This lever lets a robot's slewing axis make a full turn before it is stopped. It swings on an upright pivot, carries a stop pin at its free end, and is pushed aside by a dog on the turret until it meets a wall of the base.

Heights are from the boss under it. The pivot's bush is 39 mm outside and 40 mm long. The pivot's head keeps the lever down, with its underside at 40.5 mm. The stop pin has a 32 mm shank, 90 mm from the pivot. The walls stand 80 mm to each side of the centreline and are 38 mm high. The lever must meet them after 33 to 35°. The dog passes 58 mm above the boss and pushes the pin with up to 38 kN, centred at 78 mm. Dust and water reach it. 3,000 a year.

The swing fixes the width. At 34° the pin's centre has moved 90 sin 34° = 50 mm sideways, which leaves 30 mm to the wall. So the lever is 60 mm wide with round ends, and its end meets the wall right beside the pin. Seen from above, the push then passes straight through the steel there. But it acts higher than the wall, so it also tips the lever, with up to 38,000 x (78 - 20) = 2.2 x 10⁶ N mm. The pivot has to take that through its bush. At the edges of the bush's seat it makes 6 x 2.2 x 10⁶ / (39 x 40²) = 210 MPa, which the lever bears.

The pin's seat fixes the thickness. The push acts well above the lever and tries to lever the pin out. At 40 mm thick the edge pressure in the seat is 6 x 2.2 x 10⁶ / (32 x 40²) + 38,000 / (32 x 40) = 290 MPa, below the 335 MPa yield of S355 plate 45 mm thick. A 30 mm lever would pass 500 MPa. Forty also matches the bush and leaves 18 mm under the dog.

I plasma-cut the outline from 45 mm plate, mill both faces to bring it to 40 mm, and bore both holes through in one set-up, with 0.5 mm lead-ins for pressing. Raw 40 mm plate won't do: it can be over 1 mm too thick, and the pivot's head leaves only 0.5 mm of play. Paint keeps the rust off.

The part in build123d (millimetres):

```python
"""Stop lever. Swings aside before the turret's dog, so that axis 1 has its whole turn, and then meets the base."""

import math
from typing import NamedTuple
from build123d import *

PEDESTAL_H = 1000
SHOULDER = (312, 670)
ARM_L = 1075
ELBOW_OFFSET = 225
FOREARM_L = 1280
POSE = dict(j1=90, j2=-57, j3=-43, j4=0, j5=86, j6=0)  # j3: the forearm's rise from square to the lower arm
PITCH = {4: 0.7, 5: 0.8, 6: 1, 8: 1.25, 10: 1.5, 12: 1.75, 16: 2, 20: 2.5, 24: 2}  # coarse, but for M24, which is fine
LEAD_IN = 0.5
RING_LEAD = (2.5, 20)
DRILL_POINT, JIG_POINT = 140, 118  # the second is the drill press's, for blind passages and spots
STOP_ARM = 90
STOP_T = 40
STOP_W = 60
STOP_PIN = (32, 99, 35)
STOP_BUSH = (35, 39)
PIVOT = (-298, 665)
BALANCER_Y = 188
CRANK = 205


def polar(r, angle, at=(0, 0)):
    return at[0] + r * math.cos(math.radians(angle)), at[1] + r * math.sin(math.radians(angle))


def rod_reach(j2):
    """From the balancer's pivot to the rod's pin, and the angle by which the can dips."""
    x, z = polar(CRANK, 180 - j2, SHOULDER)
    return math.hypot(x - PIVOT[0], z - PIVOT[1]), math.degrees(math.atan2(PIVOT[1] - z, x - PIVOT[0]))


ROD_REACH, CAN_DIP = rod_reach(POSE["j2"])
BASE = Pos(0, 0, PEDESTAL_H) * Rot(0, 0, 90)
TURRET = BASE * Rot(0, 0, POSE["j1"])
CAN = TURRET * Pos(PIVOT[0], BALANCER_Y, PIVOT[1]) * Rot(0, CAN_DIP, 0)
ARM = TURRET * Pos(SHOULDER[0], 0, SHOULDER[1]) * Rot(0, POSE["j2"], 0)
ELBOW = ARM * Pos(0, 0, ARM_L) * Rot(0, -POSE["j3"], 0)
WRIST = ELBOW * Pos(FOREARM_L, 0, ELBOW_OFFSET) * Rot(POSE["j4"], 0, 0)
HEAD = WRIST * Rot(0, POSE["j5"], 0)
TOOL = HEAD * Rot(POSE["j6"], 0, 0)
CUT = Mode.SUBTRACT
UNIT = dict(X=Vector(1, 0, 0), Y=Vector(0, 1, 0), Z=Vector(0, 0, 1))


def point(axis, level, at=(0, 0)):
    return Vector({"X": (level, *at), "Y": (at[0], level, at[1]), "Z": (*at, level)}[axis[-1]])


def facing(axis, level, at=(0, 0), turn=0):
    """A place whose z runs along the signed axis; its x is the first sketch direction, turned toward the second."""
    return Plane(point(axis, level, at), point(axis, 0, polar(1, turn)), UNIT[axis[1]] * (1 if axis[0] == "+" else -1)).location


def outline(points, r=0):
    """A face through the points; a third number is that corner's radius."""
    face = Face(Wire.make_polygon([(p[0], p[1], 0) for p in points]))
    for p in points:
        if radius := p[2] if len(p) > 2 else r:
            face = face.fillet_2d(radius, [min(face.vertices(), key=lambda v: math.hypot(v.X - p[0], v.Y - p[1]))])
    return face if face.normal_at().Z > 0 else -face


class Bore(NamedTuple):
    """kind: clear (drilled through), blind, tap, sunk (flat floor), seat (a fit, with a lead-in) or pin (a blind reamed one). A sealed seat has the long lead-in."""
    at: Vector
    along: Vector
    d: float
    depth: float
    kind: str
    sealed: bool = False

    @property
    def drill(self):
        return round(self.d - PITCH[self.d] + 0.01, 1) if self.kind == "tap" else round(self.d - 0.3, 1) if self.kind == "pin" else self.d

    @property
    def drilled(self):
        return self.depth + 2 * PITCH[self.d] if self.kind == "tap" else self.depth + 0.5 * (self.kind == "pin")

    def solid(self):
        r, core, (run, angle) = self.d / 2, self.drill / 2, RING_LEAD if self.sealed else (LEAD_IN, 45)
        wall = [(r + run * math.tan(math.radians(angle)), 0), (r, run)] if self.kind in ("seat", "pin") else [(r, 0)]
        tip = [(core, self.depth), (core, self.drilled), (0, self.drilled + core / math.tan(math.radians((JIG_POINT if self.kind == "blind" else DRILL_POINT) / 2)))]
        face = outline([(0, 0), *wall, (r, self.depth), *{"tap": tip, "pin": tip, "blind": tip[2:]}.get(self.kind, [(0, self.depth)])])
        return Plane(self.at, z_dir=self.along).location * Solid.revolve(Plane.XZ.location * face, 360, Axis.Z)


def bores(axis, level, points, d, depth, kind, sealed=False):
    """Holes into a face that looks along the signed axis."""
    return [Bore(point(axis, level, p), -facing(axis, 0).z_axis.direction, d, depth, kind, sealed) for p in points]


def drill(holes):
    if holes:
        add([h.solid() for h in holes], mode=CUT)


STOP_LEVER_HOLES = bores("+Z", STOP_T, [(0, 0)], STOP_BUSH[1], STOP_T, "seat") + bores("+Z", STOP_T, [(STOP_ARM, 0)], STOP_PIN[0], STOP_T, "seat")
FRAMES = dict(base=BASE, turret=TURRET, can=CAN, rod=CAN, arm=ARM, elbow=ELBOW, wrist=WRIST, head=HEAD, tool=TOOL)


def turned(frame, way):
    return (frame * Pos(way)).position - frame.position


def station(body, at, way, frame=None):
    frame = frame or FRAMES[body]
    return body, (frame * Pos(at)).position, turned(frame, way).normalized()


def run(body, *rows):
    return [station(body, row[:3], row[3:]) for row in rows]


with BuildPart() as part:
    with BuildSketch():
        with Locations((STOP_ARM / 2, 0)):
            SlotCenterToCenter(STOP_ARM, STOP_W)
    extrude(amount=STOP_T)
    drill(STOP_LEVER_HOLES)

result = part.part
```
